A robot's black nylon shoulder cover gets a bright metal accent that makes the arm's turning centre easy to see on video. It is bonded into a flat round groove in the cover's end, 33 mm inside, 42 mm outside and 1.5 mm deep, and may stand at most 1 mm proud, since people brush past it. Nothing else touches or loads it, the robot stays in dry rooms, and two go on each of 20 robots a year.

A flat ring of one thickness is a job for sheet. Turned from bar, most of the metal would become chips, while a laser cuts a year's 40 rings from one small piece of 2 mm 6061. The alloy stays bright indoors without a coating.

The ring is 33.5 mm inside and 41.5 mm outside. That leaves 0.25 mm to each wall of the groove, for adhesive and for the scatter of a printed and painted part. The 4 mm of width bonds it well enough for a piece that carries nothing.

Sheet of 2 mm stands 0.5 mm out of the groove. That is enough to catch the light and, with smooth edges, too little to catch a sleeve. A laser leaves the edges sharp and sometimes burred, and at this height they could scratch skin or snag a sleeve. Both edges of the visible face are therefore rounded by 0.3 mm, with file and emery cloth, before the ring is bonded in. Sheet of 1.5 mm would lie level with the nylon, and the adhesive's thickness would then decide whether it looked sunk or raised.

CAD program (build123d, mm):

```python
"""Shoulder ring, as it lies in the cover: the groove's floor is at z = -9.5, the cover's end face at z = -11, and the visible side points to -z."""

import math
from build123d import *

def sin(angle):
    return math.sin(math.radians(angle))


def cos(angle):
    return math.cos(math.radians(angle))


def outline(*corners):
    """A face through corners (u, v) or (u, v, radius)."""
    points, runs = [Vector(c[0], c[1]) for c in corners], []
    for k, corner in enumerate(corners):
        p = points[k]
        if len(corner) == 2 or not corner[2]:
            runs.append((p,))
            continue
        a, b = (points[k - 1] - p).normalized(), (points[(k + 1) % len(points)] - p).normalized()
        half, r = a.get_angle(b) / 2, corner[2]
        runs.append((p + a * (r * cos(half) / sin(half)), p + (a + b).normalized() * (r / sin(half) - r), p + b * (r * cos(half) / sin(half))))
    return joined(runs)


def joined(runs):
    edges = []
    for run, after in zip(runs, runs[1:] + runs[:1]):
        if len(run) == 3:
            edges.append(Edge.make_three_point_arc(*run))
        if (after[0] - run[-1]).length > 1e-6:
            edges.append(Edge.make_line(run[-1], after[0]))
    face = Face(Wire(edges))
    return face if face.normal_at().Z > 0 else -face


def turned(profile, mode=Mode.ADD):
    """Revolves the corners (diameter, z) about z."""
    revolve(Plane.XZ * outline(*((d / 2, z) for d, z in profile)), axis=Axis.Z, mode=mode)


def ring(bore, outside, z0, z1):
    return [(bore, z0), (outside, z0), (outside, z1), (bore, z1)]


SHOULDER_RING = ring(33.5, 41.5, -11.5, -9.5)
profile = SHOULDER_RING

with BuildPart() as piece:
    turned(profile)
    fillet(piece.edges().group_by(Axis.Z)[0], 0.3)  # the visible face's edges, which people brush past

result = piece.part
```
